This is the fixed pin on which a belt roller turns, at the tip of a robot's flipper. It is held at one end only, by a flat carrier. Distances run inboard from the carrier's face.

- The roller is 14.4 mm wide and must be kept from running off the free end.
- Its bush is PTFE-lined, 8 mm bore and 12 long.
- The carrier has a seat 8.05 mm across and 1 mm deep, with a hole for an M4 screw from its far side. The screw reaches 8.5 mm beyond the carrier's face.
- The belt pulls with 240 N and obstacles push with 200 N at right angles to that, both at 7.5 mm.
- To change the belt, the pin is drawn out inboard.
- Water, mud and grit; about 1000 rpm. 500 a year.

The bush's lining needs a smooth journal that doesn't rust, so I turn the pin from 303 stainless and passivate it.

The journal is 8 mm across. A head of 12 mm, 15 mm from the carrier, keeps the 14.4 mm roller on with 0.6 mm end play. It is on the inboard end, so once the screw is out, the pin draws out that way and frees the roller.

The other end stands 1 mm into the carrier's seat, which takes the side load off the screw. An M4 thread runs 11.5 mm deep from there, more than the screw's reach, and its core hole goes right through the pin.

A plain round head would give nothing to hold the pin by. Friction on the pin's small end face is only about equal to the thread's, so the pin could turn with the screw when that is tightened or undone. The head therefore has a slot across its inboard face, 1.3 mm wide and 1 mm deep, for a screwdriver with a 1.2 x 8 mm blade, which reaches past the 3.3 mm core hole on both sides.

The two loads combine to 312 N, which bends the pin by 312 x 7.5 = 2340 N mm at the carrier's face. With the thread's 4 mm taken out of the section, that is 50 MPa. The pin's end face bears at 3.7 mm radius, inside its chamfer, so the screw must hold up to 312 x 8.5 / 3.7 = 720 N to keep the pin seated, which is easy for M4.

The model, in OpenSCAD:

```openscad
// Tip pin. Z is 0 at the carrier's face and points outboard, so distances inboard are negative.

$fn = 96;

TIP_B = 14.4;
TIP_PIN_D = 8;
THREAD_D = 4;
COARSE = 0.7;  // pitch of M4
eps = 0.01;

TIP_PIN = [
    [5.6, -TIP_B - 2.6],
    [6, -TIP_B - 2.2],
    [6, -TIP_B - 0.6],
    [TIP_PIN_D / 2, -TIP_B - 0.6],
    [TIP_PIN_D / 2, 0.7],
    [TIP_PIN_D / 2 - 0.3, 1]
];

// A lathe piece from its outside, as [radius, z] with z rising.
module turned(outside) {
    rotate_extrude()
        polygon(concat(outside, [[0, outside[len(outside) - 1][1]], [0, outside[0][1]]]));
}

// A plain hole down from z = 0; bore: [diameter, depth] of a counterbore.
module drilled(d, depth, bore) {
    translate([0, 0, -depth])
        cylinder(d = d, h = depth + eps);
    translate([0, 0, -bore[1]])
        cylinder(d = bore[0], h = bore[1] + eps);
}

difference() {
    turned(TIP_PIN);
    translate([0, 0, 1])
        drilled(THREAD_D - COARSE, TIP_B + 4, bore = [THREAD_D, 11.5]);
    // screwdriver slot, 1 deep, holds the pin against the screw's torque
    translate([0, 0, TIP_PIN[0][1]])
        cube([14, 1.3, 2], center = true);
}
```
